Needed: 600,000 a year of the screw that clamps a power wire of up to 10 mm² in a steel box, tightened with 2 Nm through a 7.8 mm hole in a cover. The box's roof is 2.4 mm thick and tapped M5 x 0.8; below it the screw pushes a loose rectangular washer, 1.5 mm thick, with a 2.6 mm hole countersunk at 90° to 3.7 mm on the wire side, and this washer must rise with the screw and keep it from falling out. From the open position, with the washer just under the roof, the screw travels 5 mm, and the cover's hole begins 10.4 mm above the roof.

Two newton-metres on M5 give about 2,000 N of thrust, or 140 MPa on the thread's stress area of 14 mm². The torque also twists the thread, with about 130 MPa of shear on the same section, and the two together weigh like 270 MPa of plain tension at most. Cold-heading steel carries that if it keeps the hardness from drawing and heading, as in class 4.8 with a yield of about 320 MPa; it must not be annealed afterwards. Heading with a rolled thread suits the numbers. Zinc plating protects it.

The shank is 10 mm long, with 9 mm of thread. Five millimetres of travel plus the roof use about 8 mm, so the head never meets the box. A 1 mm relief under the head gives the thread room to end.

The head is 7.5 mm across, so it clears the 7.8 mm hole when the washer is lifted right up to the roof, and has a slot 1.2 mm wide and 1.3 mm deep.

At the tip a 2.5 mm spigot passes through the washer and is riveted over into the countersink. The flare lies flush, so the wire meets a flat face. The washer can still turn on the spigot, lifts with the screw and keeps it captive under the roof.

The model, in CadQuery:

```python
"""Terminal screw, head up, with its spigot as riveted. z = 0 is the shank's lower end, on the washer; in the open position the top of the box's roof is at z = 3.05."""

import cadquery as cq

CLAMP_D, CLAMP_PITCH, CLAMP_L, CLAMP_HEAD, CLAMP_SLOT = 5, 0.8, 10, (7.5, 3), (1.2, 1.3)
WASHER, SPIGOT_D, SPIGOT_FLARE = (8, 8.4, 1.5), 2.5, 0.6  # the washer swivels on the screw's spigot and lifts with it


def spigot(riveted):
    """Half the outline of the screw's spigot, flared into the washer or straight."""
    r, flare, t = SPIGOT_D / 2, SPIGOT_FLARE, WASHER[2]
    length = t + flare ** 2 / r + flare ** 3 / (3 * r ** 2)
    return [(0, -t), (r + flare, -t), (r, flare - t), (r, 0)] if riveted else [(0, -length), (r, -length), (r, 0)]


riveted = True

r, top = CLAMP_D / 2, CLAMP_L + CLAMP_HEAD[1]
screw = (
    cq.Workplane("XZ")
    .polyline([
        *spigot(riveted), (r, 0), (r, CLAMP_L - 1), (r - 0.325 * CLAMP_PITCH, CLAMP_L - 1), (r - 0.325 * CLAMP_PITCH, CLAMP_L),
        (CLAMP_HEAD[0] / 2, CLAMP_L), (CLAMP_HEAD[0] / 2, top - 0.5), (CLAMP_HEAD[0] / 2 - 0.5, top), (0, top),
    ])
    .close()
    .revolve(360, (0, 0, 0), (0, 1, 0))
)
slot = (
    cq.Workplane("XY", origin=(0, 0, top - CLAMP_SLOT[1]))
    .box(2 * CLAMP_HEAD[0], CLAMP_SLOT[0], CLAMP_SLOT[1], centered=(True, True, False))
)

result = screw.cut(slot)
```
